One upright at the front of a delivery robot carries the ends of four shelves, a camera pod and the screen, 600 a year. Origin at its foot, in the middle of the shelf side; y points outward, z up; it is 738 high. The foot plate below and the screen's bracket above have M5 screws at (±80, 13) and (±34, 27). Each shelf end hangs up to 200 N on M4 screws at x ±47.5 and ±58.5, in two rows 19 apart; the lower rows are at z 15, 200, 385 and 570, and at 292.5 for another layout. The pod sits on the outer face, with M3 screws at (±45, z 670) driven from the shelf side, and its camera leads enter at z 697.5 through a 25 mm bush for 2.5 mm sheet. Leads run up inside, and a lit strip 8 mm wide runs up each edge behind a lens. It may be 200 wide and 40 deep.

Everything here except the holes is the same from foot to top, so it is an extrusion. 6063-T6 flows into thin hollow sections and takes powder coat well; 600 lengths use over 440 m a year, which repays the die.

The section is 192 x 35 with 2.5 mm walls and three cells; the middle one carries the leads. Behind the shelf screws the wall thickens to 5 mm pads, seven turns of M4 thread, so no nuts are needed inside. Four ports with a 4.2 core are part of the section and are opened 20 deep at both ends for M5.

Each edge has a groove 9 deep, 13 wide inside and 10.8 at its mouth, so that strip and lens slide in and stay. A 7.2 cross hole near the foot brings the strip's lead from the middle cell. For the pod's screws, 7 mm holes in the shelf side let screw and key through to 3.4 holes in the outer wall.

The model, in CadQuery:

```python
"""Front column."""

import math

import cadquery as cq

SIDES = (1, -1)
CLEAR = {3: 3.4, 4: 4.5, 5: 5.5, 6: 6.6, 8: 9, 12: 12.5}


def pair(x, y):
    return [(x, y), (-x, y)]


DECK_PLATE_Z = 273
DECK_PLATE_T = 6
DECK_SEAT = DECK_PLATE_Z + DECK_PLATE_T
FOOT_T = 4
COLUMN_W = 192
COLUMN_D = 35
COLUMN_EDGE = 27
COLUMN_FLAT = 132
COLUMN_TOP = 1021
COLUMN_Z = DECK_SEAT + FOOT_T
COLUMN_H = COLUMN_TOP - COLUMN_Z
COLUMN_T, PAD_X, PAD_W, PAD_D = 2.5, 53, 24, 5
PORT_AT, PORT_CORE, PORT_BOSS, PORT_DEPTH = pair(80, 13) + pair(34, 27), 4.2, 9.6, 20
LIGHT_Y, LIGHT_W = 13, 10
GROOVE_W, GROOVE_D, GROOVE_LIP = 13, 9, 2
LED_X = COLUMN_W / 2 - GROOVE_D
LED_Z = 27
LED_WAY_Z, LED_WAY_D, LED_WAY_L = LED_Z + 3, 7.2, 57  # from the groove into the middle cell
TRAY_Z = 306
TRAY_PITCH = 185
TRAYS = 4
TRAY_ZS = [TRAY_Z + k * TRAY_PITCH for k in range(TRAYS)]
SPARE_Z = TRAY_Z + 1.5 * TRAY_PITCH
TRAY_SCREW_XS = [s * (PAD_X + d) for s in SIDES for d in (-5.5, 5.5)]
TRAY_SCREW_Z = 11
BRACKET_H = 16
POD_Z = 975
POD_AT = pair(45, -22)
POD_ACCESS = 7
CAMERA_WAY = 25
CAMERA_WAY_Y = 5.5


def moved(points, x, y):
    return [(x + a, y + b) for a, b in points]


def column_outline():
    x, flat = COLUMN_W / 2, COLUMN_FLAT / 2
    # the shoulder arcs leave the flat tangentially
    run, drop = x - flat, COLUMN_D - COLUMN_EDGE
    r = (run**2 + drop**2) / (2 * drop)
    half = math.asin(run / r) / 2
    mid_x, mid_y = flat + r * math.sin(half), COLUMN_D - r * (1 - math.cos(half))
    return (
        cq.Workplane("XY")
        .moveTo(-x, COLUMN_EDGE)
        .lineTo(-x, 0)
        .lineTo(x, 0)
        .lineTo(x, COLUMN_EDGE)
        .threePointArc((mid_x, mid_y), (flat, COLUMN_D))
        .lineTo(-flat, COLUMN_D)
        .threePointArc((-mid_x, mid_y), (-x, COLUMN_EDGE))
        .close()
    )


def at(points):
    return cq.Workplane("XY").pushPoints(points)


def column_bar():
    """Three cells, four screw ports, two thick pads for the tray screws and a light groove in each edge."""
    middle = cq.Workplane("XY").rect(2 * (LED_X - COLUMN_T), 3 * COLUMN_D).extrude(COLUMN_H)
    ribs = at(pair(PORT_AT[2][0], 0)).rect(COLUMN_T, 3 * COLUMN_D).extrude(COLUMN_H)
    pads = at(pair(PAD_X, 0)).rect(PAD_W, 2 * PAD_D).extrude(COLUMN_H).edges("|Z").fillet(1)
    side_bosses = (
        at(pair(PORT_AT[0][0] + PORT_BOSS / 2, LIGHT_Y))
        .slot2D(2 * PORT_BOSS, PORT_BOSS)
        .extrude(COLUMN_H)
    )
    rear_bosses = (
        at(pair(PORT_AT[2][0], PORT_AT[2][1] + PORT_BOSS / 2))
        .slot2D(2 * PORT_BOSS, PORT_BOSS, 90)
        .extrude(COLUMN_H)
    )
    cells = (
        column_outline()
        .offset2D(-COLUMN_T)
        .extrude(COLUMN_H)
        .intersect(middle)
        .cut(ribs)
        .cut(pads)
        .cut(side_bosses)
        .cut(rear_bosses)
    )
    grooves = (
        at(pair(LED_X + (GROOVE_D - GROOVE_LIP) / 2, LIGHT_Y))
        .rect(GROOVE_D - GROOVE_LIP, GROOVE_W)
        .extrude(COLUMN_H)
        .edges("|Z")
        .fillet(0.5)
    )
    lips = at(pair(COLUMN_W / 2, LIGHT_Y)).rect(GROOVE_D, LIGHT_W + 0.8).extrude(COLUMN_H)
    cores = at(PORT_AT).circle(PORT_CORE / 2).extrude(COLUMN_H)
    return (
        column_outline()
        .extrude(COLUMN_H)
        .edges("|Z and (<X or >X)")
        .fillet(3.5)
        .cut(cells)
        .cut(grooves)
        .cut(lips)
        .cut(cores)
    )


COLUMN_TAPS = [(x, z + dz - COLUMN_Z) for z in TRAY_ZS + [SPARE_Z] for dz in (TRAY_SCREW_Z, -BRACKET_H / 2) for x in TRAY_SCREW_XS]
POD_SCREW_AT = moved(POD_AT, 0, POD_Z - COLUMN_Z)

bar = column_bar()
bar = bar.cut(cq.Workplane("XZ").pushPoints(COLUMN_TAPS).circle(2).extrude(-PAD_D))
for z in (0, COLUMN_H - PORT_DEPTH):
    bar = bar.cut(
        cq.Workplane("XY", origin=(0, 0, z)).pushPoints(PORT_AT).circle(2.5).extrude(PORT_DEPTH)
    )
bar = bar.cut(cq.Workplane("XZ").pushPoints(POD_SCREW_AT).circle(CLEAR[3] / 2).extrude(-COLUMN_D))
# the pod's screws and their key pass through here
bar = bar.cut(cq.Workplane("XZ").pushPoints(POD_SCREW_AT).circle(POD_ACCESS / 2).extrude(-PAD_D))
bar = bar.cut(
    cq.Workplane("XZ", origin=(0, COLUMN_D, POD_Z + CAMERA_WAY_Y - COLUMN_Z))
    .circle(CAMERA_WAY / 2)
    .extrude(COLUMN_T)
)
for s in SIDES:
    bar = bar.cut(
        cq.Workplane("YZ", origin=(s * LED_X, LIGHT_Y, LED_WAY_Z))
        .circle(LED_WAY_D / 2)
        .extrude(-s * LED_WAY_L)
    )

result = bar
```
